The servo drive of an indoor robot stands upright on the chassis floor, and this part holds it there.

Datum: the floor plate's top, on the robot's centre line, with y forward.
- The drive weighs 0.43 kg, is 31 mm deep and 97 mm high, and its back lies at y = 88 mm. Its four M4 holes are at x = ±70 mm, 41 and 125 mm up. Its lower edge is 34.5 mm up.
- The floor is 8 mm thick, with 4.5 mm holes at x = ±40, y = 107 mm. It can be reached from below.
- Suspension blocks end at y = 80 mm, and a fan begins at y = 121 mm. The next plate is 151 mm up.
- The drive's screws go in from the front.
- Indoor use, with jolts from door sills.

200 a year.

Between the suspension blocks and the fan there are 41 mm, and the drive takes 31 of them. So the foot has to lie under the drive. A simple angle does it: one laser-cut blank of 4 mm mild steel with one bend, then tapped and zinc plated.

The upright leg stands from y = 84 to 88, 4 mm clear of the blocks, and is 132 mm high, 7 mm above the upper screws. The foot reaches y = 118, short of the fan. The width of 154 mm leaves 7 mm outside the drive's holes.

Once the drive hangs 34.5 mm above the floor, a screw head on the foot is hard to reach. I therefore tap the foot M4 and screw it from beneath the floor. The drive's holes are tapped too, so nothing has to be held from behind. At 4 mm the sheet gives M4 more than five turns.

The part in CadQuery (millimetres):

```python
"""Drive bracket."""

import cadquery as cq

BOTTOM_Z = 34
BOTTOM_T = 8
FLOOR = BOTTOM_Z + BOTTOM_T
DRIVE, DRIVE_Y, DRIVE_Z, DRIVE_HOLES = (150, 97, 31), 88, 125, (140, 84)
ANGLE_T, ANGLE_H, ANGLE_FOOT, ANGLE_FEET = 4, 132, 30, [(-40, 107), (40, 107)]

ANGLE_SECTION = [
    (DRIVE_Y - ANGLE_T, 0),
    (DRIVE_Y + ANGLE_FOOT, 0),
    (DRIVE_Y + ANGLE_FOOT, ANGLE_T),
    (DRIVE_Y, ANGLE_T),
    (DRIVE_Y, ANGLE_H),
    (DRIVE_Y - ANGLE_T, ANGLE_H),
]

result = (
    cq.Workplane("YZ")
    .polyline(ANGLE_SECTION)
    .close()
    .extrude(DRIVE[0] / 2 + 2, both=True)
    .edges(cq.selectors.NearestToPointSelector((0, DRIVE_Y, ANGLE_T)))
    .fillet(ANGLE_T)
    .edges(cq.selectors.NearestToPointSelector((0, DRIVE_Y - ANGLE_T, 0)))
    .fillet(2 * ANGLE_T)
    .copyWorkplane(cq.Workplane("XZ", origin=(0, DRIVE_Y, DRIVE_Z - FLOOR)))
    .rarray(*DRIVE_HOLES, 2, 2)
    .circle(2)
    .cutBlind(ANGLE_T)
    .copyWorkplane(cq.Workplane("XY", origin=(0, 0, ANGLE_T)))
    .pushPoints(ANGLE_FEET)
    .hole(4, ANGLE_T)
)
```
